When a mixer's tray is taken off for washing, this part stays on the tilting drive head, keeps its rubber boot shut against spills and 70% ethanol, and afterwards carries the tray again. Centred on the head's axis, it rests on a 58 mm boss, to which four M4 screws on a 42 mm circle hold it, and presses down the boot's lip round that boss, with a sealing bead at 37 mm radius; the tray stands on it with ribs, surrounds it with a fence 150.6 mm square inside with 12.3 mm corner radii, and is held by four M4 thumb screws from below at (±63, ±63) mm. People lean on the tray's corner, 198 mm from the axis, with 80 N, and 2,000 plates are needed a year.

A flat plate without a central hole does both jobs: it closes the boot's mouth and gives the tray a broad seat. It is 150 mm square with 12 mm corners, so the tray's fence drops over it with about 0.3 mm to spare on each side and locates the tray before the thumb screws go in. All eight holes are 4.5 mm, for M4.

The leaning hand bends it most at the boss's edge, 29 mm from the axis: 80 × (198 − 29) = 13,500 N mm. If only the 58 mm of width over the boss resisted, a 3 mm plate would have 58 × 3² / 6 = 87 mm³, which gives 155 MPa. Aluminium 5052-H32 yields at about 190 MPa. At 2 mm the same sum gives 350 MPa, well above that. The real spread of load is to be tested.

The outline is laser-cut, which needs no tool. The plate is left bare, since 5052 resists corrosion well.

The part in OpenSCAD (millimetres):

```openscad
// Tray plate. Clamps the boot and shuts its mouth, also while the tray is off.

$fn = 96;

M4_CLEAR = 4.5;
FLANGE_PCD = 42;
TRAY_PLATE = 150;
TRAY_PLATE_R = 12;
TRAY_PLATE_T = 3;
TRAY_SCREWS = [for (x = [-63, 63], y = [-63, 63]) [x, y]];

function circle_of(d, count = 4, start = 45) =
    [for (k = [0 : count - 1]) let (a = start + k * 360 / count) d / 2 * [cos(a), sin(a)]];

linear_extrude(TRAY_PLATE_T)
    difference() {
        offset(r = TRAY_PLATE_R)
            square(TRAY_PLATE - 2 * TRAY_PLATE_R, center = true);
        for (p = concat(circle_of(FLANGE_PCD), TRAY_SCREWS))
            translate(p)
                circle(d = M4_CLEAR);
    }
```
